A stack of paper planes rides up 100 mm on a tray. You're doing the tray's left half; its mirror image goes on the right. Each plane is 275 mm long and 120 across, and its 16 mm keel must hang free at the centreline. The halves clamp on a lift block 8 mm thick, centred there, by two M3 bolts that run sideways. Datum is the upper bolt: the other is 43 mm below it, the wings lie 36.8 mm above it, and the block's top is 10 mm above it. A fixed rail stands 20 mm ahead of the datum, and a door 251 mm behind it. Fixed guides stand 62 mm either side of the centreline. The load is 0.15 kg on both halves together. Indoors, damp; one a year.

Shelf and fixing can be one folded sheet: a level shelf for the wing and an upright web against the block. Laser-cut and bent 5052, 0.76 mm thick, is enough. Half of 0.15 kg, taken at the shelf's edge, is 0.74 N, which bends the shelf across its width by less than 0.1 mm. The web gives more, as it is held only over its front 20 mm: 0.74 N x 56 mm = 41 N mm tilts the 34 mm of web above the upper bolt's head by 0.027 rad, or 1.5 mm at the shelf's edge, and twist along the shelf adds 0.5 mm at the tail. Spread over the shelf, as the wings lie, the load gives about half of these 2 mm, and nothing stands close underneath.

The web's inner face lies 4 mm from the centreline, so the two webs leave 8 mm for the keel. The shelf reaches 60 mm out, to the wing's tip, and stays 2 mm off the guide. It is 240 mm long.

The web is 87 mm deep over its first 20 mm, to take both 3.4 mm bolt holes, without which the half couldn't be bolted on. They go through the web 10 mm from its front edge, 36 and 79 mm below the shelf's underside, which leaves 6.3 mm of sheet under the lower one. Behind the first 20 mm the web tapers to 12 mm at the tail, since the bending moment falls away too. The bend has a 1.6 mm inner radius. The holes' play lets the tray be set level before the bolts are tightened.

The model, in CadQuery:

```python
"""Left tray half.

The origin is on the centreline, at the shelf's front edge and underside; x runs to the right, y to the rear and z up.
The brief's datum, the upper bolt, is at y = 10, z = -36.
"""

import cadquery as cq

SKIN = 0.76
PLANE_SPAN = 120
BEND_R = 1.6
LIFT_NECK = 8
TRAY_L = 240
TRAY_W = PLANE_SPAN
TRAY_WEB = (20, 87, 12)
TRAY_BOLTS = (-36, -79)  # heights of the two M3 bolts
BOLT_HOLE = 3.4

inner, (foot, deep, tail) = LIFT_NECK / 2, TRAY_WEB

face = (
    cq.Workplane("XZ")
    .moveTo(inner, -deep)
    .lineTo(inner + SKIN, -deep)
    .lineTo(inner + SKIN, -BEND_R)
    .tangentArcPoint((inner + SKIN + BEND_R, 0), relative=False)
    .lineTo(TRAY_W / 2, 0)
    .lineTo(TRAY_W / 2, SKIN)
    .lineTo(inner + SKIN + BEND_R, SKIN)
    .tangentArcPoint((inner, -BEND_R), relative=False)
    .close()
)

cutout = (
    cq.Workplane("YZ", origin=(inner, 0, 0))
    .polyline([(foot, -deep), (TRAY_L, -deep), (TRAY_L, -tail)])
    .close()
    .extrude(SKIN)
)
bolt_holes = (
    cq.Workplane("YZ", origin=(inner, 0, 0))
    .pushPoints([(foot / 2, z) for z in TRAY_BOLTS])
    .circle(BOLT_HOLE / 2)  # for the bolts through the lift block
    .extrude(SKIN)
)

part = face.extrude(-TRAY_L).cut(cutout).cut(bolt_holes)

result = part.mirror("YZ")
```
